- Job: carries the stator and both rotor bearings of a small flooded motor, and bolts it to a plastic floor.
- Datum: the mounting face, z = 0, on the shaft's axis.
- Seat in the floor: 28.4 mm bore, 3 mm high, with a key face 13.2 mm from the axis at 135°, 11 mm wide.
- Four M3 screws enter 4 mm, at radii 8, 9.5, 8 and 9.5 mm, at 45°, 135°, 225° and 315°.
- Bearings: 4 × 10 × 4 mm with 11.6 × 0.8 mm flanges; outer faces at z = 0 and 27.5.
- Stator: 12.2 mm bore with a flat 5.85 mm from the axis at 0°; insulated ends at z = 8.3 and 24.7. Its resin skirt, 14 mm bore, reaches down to 6.4.
- Three 1.4 mm wires pass side by side at 0°, about 11 to 13 mm from the axis. Cooling water comes through 5 mm holes in the floor at radius 10 mm, at 90°, 180° and 270°.
- Loads: 147 N sideways on the front bearing, 20 N thrust toward the floor and 15 N away from it, 0.28 N m.
- Lake water to 10 m; 500 a year.

Two bearings on one slim shaft must line up, so the base is turned from 6061 bar and both seats are reamed in one pass as a straight bore, 9.99 mm after anodising. One flange sits in a recess in the foot, the other on the tube's end, so each takes thrust in one direction.

The tube is 12.12 mm outside, leaving 0.04 mm of glue under the stator. Its wall is about 1 mm, and the knock bends it to under 30 MPa: 147 × 17.2 / 90. A flat on the tube clocks the stator and backs up the glue against torque. A 12.9 mm shoulder sets the stator's height and fits inside its resin skirt.

The foot is 5 mm thick, which gives the screws their 4 mm of thread. Its 5 mm ports match the water holes, and an open notch 6 mm wide lets the wires drop in from the side. A 2 mm cross hole drains the tube and keeps water pressure from acting across the bearing seals. Anodising protects the part in the lake. A 10 µm coat narrows the bore by 0.01 mm, so it is reamed to 10.00 mm.

CAD program (CadQuery, mm):

```python
"""Motor base."""

import math

import cadquery as cq

SCREW_D = 3
SCREW_SPANS = (16, 19)
SCREW_POINTS = [(SCREW_SPANS[k % 2] / 2 * math.cos(math.radians(45 + 90 * k)),
                 SCREW_SPANS[k % 2] / 2 * math.sin(math.radians(45 + 90 * k))) for k in range(4)]
PORTS, PORT_D, PORT_R = 4, 5, 10  # three cooling ports, and the notch of the wires in the first place
KEY_FLAT = 13
KEY_TURN = 135
BEARING_D = 10
BEARING_FLANGE_D = 11.6
BEARING_FLANGE_T = 0.8
MOTOR_D, BASE_T, SHOULDER_D, SHOULDER_H, NOTCH_W = 28, 5, 12.9, 3.3, 6
STACK_BORE, STACK_FLAT, GLUE_GAP = 12.2, 5.85, 0.04
TUBE_D, TUBE_FLAT, TUBE_L = STACK_BORE - 2 * GLUE_GAP, STACK_FLAT - GLUE_GAP, 18.4
FLANGE_RECESS_D, BEARING_SEAT_D, LEAD_IN = BEARING_FLANGE_D + 0.2, BEARING_D - 0.01, 0.3
BASE_L = BASE_T + SHOULDER_H + TUBE_L
VENT_D, VENT_HEIGHT = 2, BASE_T + SHOULDER_H / 2  # drains the tube, and keeps the water's pressure off the bearings' seals

shoulder = BASE_T + SHOULDER_H
section = [
    (FLANGE_RECESS_D / 2, 0),
    (MOTOR_D / 2 - LEAD_IN, 0), (MOTOR_D / 2, LEAD_IN),
    (MOTOR_D / 2, BASE_T - LEAD_IN), (MOTOR_D / 2 - LEAD_IN, BASE_T),
    (SHOULDER_D / 2, BASE_T), (SHOULDER_D / 2, shoulder), (TUBE_D / 2, shoulder),
    (TUBE_D / 2, BASE_L - LEAD_IN), (TUBE_D / 2 - LEAD_IN, BASE_L),
    (BEARING_SEAT_D / 2 + LEAD_IN, BASE_L), (BEARING_SEAT_D / 2, BASE_L - LEAD_IN),
    (BEARING_SEAT_D / 2, BEARING_FLANGE_T + LEAD_IN), (BEARING_SEAT_D / 2 + LEAD_IN, BEARING_FLANGE_T),
    (FLANGE_RECESS_D / 2, BEARING_FLANGE_T),
]
base = cq.Workplane("XZ").polyline(section).close().revolve(360, (0, 0), (0, 1))

# Flat that clocks the stator and takes its torque
base = base.cut(
    cq.Workplane("XY").box(TUBE_D, TUBE_D, TUBE_L, centered=(False, True, False))
    .translate((TUBE_FLAT, 0, shoulder))
)
base = base.cut(cq.Workplane("XY").pushPoints(SCREW_POINTS).circle(SCREW_D / 2).extrude(BASE_T))
base = base.cut(cq.Workplane("XY").polarArray(PORT_R, 0, 360, PORTS).circle(PORT_D / 2).extrude(BASE_T))

# Open notch for the wires, and the flat for the key in the floor's seat
base = base.cut(
    cq.Workplane("XY").center(MOTOR_D / 2, 0)
    .slot2D(MOTOR_D - 2 * PORT_R + NOTCH_W, NOTCH_W).extrude(BASE_T)
)
base = base.cut(
    cq.Workplane("XY").box(MOTOR_D, MOTOR_D, BASE_T, centered=(False, True, False))
    .translate((KEY_FLAT, 0, 0))
    .rotate((0, 0, 0), (0, 0, 1), KEY_TURN)
)
base = base.cut(
    cq.Workplane("XZ", origin=(0, 0, VENT_HEIGHT)).circle(VENT_D / 2).extrude(MOTOR_D / 2, both=True)
)

result = base
```
